- Body of a 2.2 kg radio-controlled rover; everything mounts to it. Dry use, 100 a year.
- Datum: floor, midway between the wheels; x forward, y left, z up, mm.
- Wheels: inner faces at y ±79, middles at ±103.5. Front ones turn on M8 bolts at x 85, z 55, with up to 12 N each and, in turns, 8 N sideways at the floor.
- Gearmotors: faces at y ±70, shafts at x -85, z 55. Gearbox 37 across, axis 7 ahead of the shaft; boss 12 across. Four M3 threads on a 31 circle, 30° off vertical; screws may enter 3 at most.
- Deck: seats at z 79, screws at x 0 and ±86.5, y ±71.8. A spigot under it, 177.8 x 139.4, cut away to a radius of 5 round each screw, enters the rim by 1.4.
- Belly plate: from below, 139.4 wide, underside z 30.5. Its 2 thick ends run 9.5 up slopes that start at x ±94.25, 40° off vertical; screws 4.8 up them at y 0, ±54.
- Nose: four 5 mm lamps, z 55.5, y ±54.3 and ±63.3. Tail: aerial jack, 1/4-36 with 8 mm hexagon, z 56.5.
- Left wall: USB plug at x -18, z 44.5; its socket, 12 wide with its top at z 49.9, comes in with the belly plate and reaches y 72.2. Warm air out near x 28.

The deck and the belly plate close this piece, so it can be a frame, open above and below. It is printed in PLA with its upper rim on the bed. The deck's screw bosses then start on the bed, and the 40° slopes need no support.

The side walls are 5 mm, from the motor faces at y 70 to 75, which leaves 4 mm to the wheels. An M3 x 8 screw with a 0.5 mm washer then enters the gearbox by 2.5 mm, under the limit of 3. At the front, 12 N acts 31 mm from the middle of the wall and 8 N of drag 55 mm below the bolt, 0.81 N m together; across a 16 mm washer that is 51 N, which 5 mm of PLA bears.

The sloping sills are 8.6 mm thick. Under the 2 mm rebate for the plate's ends, 6.6 mm remains for the screws. The aerial jack sits in a hexagonal pocket, so it cannot turn while its nut is tightened. Seven upright slots let the warm air out.

CAD program (CadQuery, mm):

```python
"""Chassis tub."""

import math
import cadquery as cq

SIDES = (-1, 1)  # right, left
M3_PILOT, M3_CLEAR = 2.5, 3.3
HORN_PLAY = 0.15
RUN_GAP = 0.3
LEAD_IN, EASE = 0.5, 0.3  # chamfers at the bores for motors and axles, and at the aerial's hole
WHEEL_R = 55
AXLE_X = 85
AXLE_HOLE = 8.4
GEARBOX_D = 37
SHAFT_OFF = 7
MOTOR_BOSS_D = 12
MOTOR_RING = 31
MOTOR_HOLES = [(MOTOR_RING / 2 * math.cos(math.radians(a)), MOTOR_RING / 2 * math.sin(math.radians(a)) - SHAFT_OFF) for a in (30, 150, 210, 330, 90, 270)]
NOSE_X = 106
HALF_W = 75
BELLY_Z = 30.5
SEAM_Z = 79
NOSE_HALF_H, BEVEL = 10.5, 40  # the upright band of nose and tail; the bevels' lean in degrees
WALL = 5
SILL = 8.6
FLOOR = 3
LIP = 2
LIP_L = 9.5
HATCH_X = 87.2
MOUTH_X = 89.2
DECK_SCREWS = [(x, s * 71.8) for x in (-86.5, 0, 86.5) for s in SIDES]
DECK_BOSS_R, DECK_BOSS_H = 4.4, 8.5
BELLY_SCREW_Y, BELLY_SCREW_UP = (-54, 0, 54), 4.8
LAMP_Y, LAMP_Z, LAMP_D = (-63.3, -54.3, 54.3, 63.3), 55.5, 5
AERIAL_HOLE, AERIAL_Z = 6.5, 56.5
USB_PORT, USB_CORNER, USB_GROOVE = (14, 15), 3, 3  # in the left wall, for a USB-B plug
WALL_VENTS = ((28, 65), 7, 16)  # in the left wall: place, count and length
SMA_AF = 8
SMA_HEX = 2
TRAY_Z = BELLY_Z + FLOOR
BOSS_H = 4
PCB = 1.6
BOARD_Z = TRAY_Z + BOSS_H
MEGA_AT = (-56, 66)
USB = (1.9, 38.1, 16.2, 12, 10.8)
VENT_W = 3
VENT_PITCH = 6


def turned(point, degrees, about=(0, 0)):
    c, s = math.cos(math.radians(degrees)), math.sin(math.radians(degrees))
    return (about[0] + point[0] * c - point[1] * s, about[1] + point[0] * s + point[1] * c)


def facing(origin, z_dir, x_dir):
    return cq.Location(cq.Plane(origin=origin, xDir=x_dir, normal=z_dir))


def on_bevel(up, inward=0):
    """x and z of a point on the nose's lower bevel: so far up from the belly, so far under the skin."""
    corner = (NOSE_X - (WHEEL_R - NOSE_HALF_H - BELLY_Z) * math.tan(math.radians(BEVEL)), BELLY_Z)
    return turned((up, inward), 90 - BEVEL, corner)


def hull_side(top, wall=0, sill=0, bottom=BELLY_Z):
    """Side outline of the chassis, or of the room inside it."""
    lean, slant = math.tan(math.radians(BEVEL)), math.cos(math.radians(BEVEL))
    high = WHEEL_R + NOSE_HALF_H + (wall - wall / slant) / lean
    low = WHEEL_R - NOSE_HALF_H - (wall - sill / slant) / lean
    x = NOSE_X - wall
    front = [(x - (low - bottom) * lean, bottom), (x, low), (x, high), (x - (top - high) * lean, top)]
    return front + [(-a, b) for a, b in reversed(front)]


def drill_at(body, places, diameter, depth, lead_in=0):
    """Cuts holes from each place along its -z."""
    for place in places:
        body = body.cut(cq.Workplane(cq.Plane(place)).circle(diameter / 2).extrude(-depth))
        if lead_in:
            cone = cq.Solid.makeCone(diameter / 2 + lead_in, diameter / 2, lead_in, dir=cq.Vector(0, 0, -1))
            body = body.cut(cq.Workplane(obj=cone.moved(place)))
    return body


MOTORS = [facing((-AXLE_X, s * (HALF_W - WALL), WHEEL_R), (0, s, 0), (0, 0, -s)) for s in SIDES]
BELLY_SCREWS = [facing((e * on_bevel(BELLY_SCREW_UP)[0], y, on_bevel(BELLY_SCREW_UP)[1]),
                       (e * math.cos(math.radians(BEVEL)), 0, -math.sin(math.radians(BEVEL))), (0, 1, 0)) for e in SIDES for y in BELLY_SCREW_Y]
LAMPS = [facing((NOSE_X - WALL, y, LAMP_Z), (1, 0, 0), (0, 0, 1)) for y in LAMP_Y]
AERIAL_JACK = cq.Plane(origin=(WALL - SMA_HEX - NOSE_X, 0, AERIAL_Z), xDir=(0, 0, 1), normal=(-1, 0, 0))
FLIP = cq.Location((0, 0, 0), (1, 0, 0), 180)

tub = cq.Workplane("XZ").polyline(hull_side(SEAM_Z)).close().extrude(HALF_W, both=True)

# the room inside
inner = HALF_W - WALL
tub = tub.cut(cq.Workplane("XZ").polyline(hull_side(SEAM_Z + 1, WALL, SILL, BELLY_Z - 1)).close().extrude(inner, both=True))
relief = TRAY_Z + RUN_GAP  # rebate for the belly plate and its lips
rise = (relief - on_bevel(0, LIP)[1]) / math.cos(math.radians(BEVEL))
front = [on_bevel(-2, -1), on_bevel(LIP_L + RUN_GAP, -1), on_bevel(LIP_L + RUN_GAP, LIP), on_bevel(rise, LIP)]
tub = tub.cut(cq.Workplane("XZ").polyline(front + [(-x, z) for x, z in reversed(front)]).close().extrude(inner, both=True))
tub = tub.cut(cq.Workplane("XZ").rect(2 * HATCH_X, 2 * WHEEL_R).extrude(inner, both=True))
tub = tub.cut(cq.Workplane("XZ", origin=(0, 0, SEAM_Z)).rect(2 * MOUTH_X, WALL).extrude(inner, both=True))

# bosses for the deck's screws
bosses = (
    cq.Workplane("XY", origin=(0, 0, SEAM_Z))
    .pushPoints(DECK_SCREWS)
    .circle(DECK_BOSS_R)
    .extrude(-DECK_BOSS_H)
    .intersect(cq.Workplane("XY").box(2 * NOSE_X, 2 * HALF_W - 1, 3 * SEAM_Z))
)
tub = tub.union(bosses)

tub = drill_at(tub, [motor * cq.Location((0, -SHAFT_OFF, 0)) for motor in MOTORS], GEARBOX_D + 2 * RUN_GAP, WALL)
tub = drill_at(tub, [cq.Location((x, y, SEAM_Z)) for x, y in DECK_SCREWS], M3_PILOT, 7)
tub = drill_at(tub, BELLY_SCREWS, M3_PILOT, SILL + 0.2)
tub = drill_at(tub, [motor * FLIP for motor in MOTORS], MOTOR_BOSS_D + 0.4, WALL, LEAD_IN)
tub = drill_at(tub, [motor * cq.Location((x, y, 0)) * FLIP for motor in MOTORS for x, y in MOTOR_HOLES[:4]], M3_CLEAR + 0.2, WALL)
tub = drill_at(tub, [facing((AXLE_X, s * HALF_W, WHEEL_R), (0, s, 0), (1, 0, 0)) for s in SIDES], AXLE_HOLE, WALL, LEAD_IN)
tub = drill_at(tub, [lamp * FLIP for lamp in LAMPS], LAMP_D + 0.2, WALL)
tub = drill_at(tub, LAMPS, LAMP_D + 1.4, WALL)
tub = drill_at(tub, [cq.Location(AERIAL_JACK) * FLIP], AERIAL_HOLE, WALL, EASE)

# keeps the aerial's jack from turning
hex_d = (SMA_AF + 2 * HORN_PLAY) / math.cos(math.radians(30))
tub = tub.cut(cq.Workplane(AERIAL_JACK).polygon(6, hex_d).extrude(-WALL))

usb = (MEGA_AT[0] + USB[1], BOARD_Z + PCB + USB[4] / 2)
left_wall = cq.Workplane("XZ", origin=(0, HALF_W, 0))
tub = tub.cut(left_wall.moveTo(*usb).rect(*USB_PORT).extrude(WALL).edges("|Y").chamfer(USB_CORNER))

# the warm air leaves here
vents = (
    cq.Workplane("XZ", origin=(WALL_VENTS[0][0], HALF_W, WALL_VENTS[0][1]))
    .rarray(VENT_PITCH, 1, WALL_VENTS[1], 1)
    .slot2D(WALL_VENTS[2], VENT_W, 90)
    .extrude(WALL)
)
tub = tub.cut(vents)

# the USB socket rises in this groove as the belly plate goes in
groove = (
    cq.Workplane("XY", origin=(usb[0], HALF_W - WALL, usb[1] + USB[4] / 2 + LEAD_IN))
    .rect(USB_PORT[0] + 2, 2 * USB_GROOVE)
    .extrude(-WHEEL_R)
)
tub = tub.cut(groove)

result = tub
```
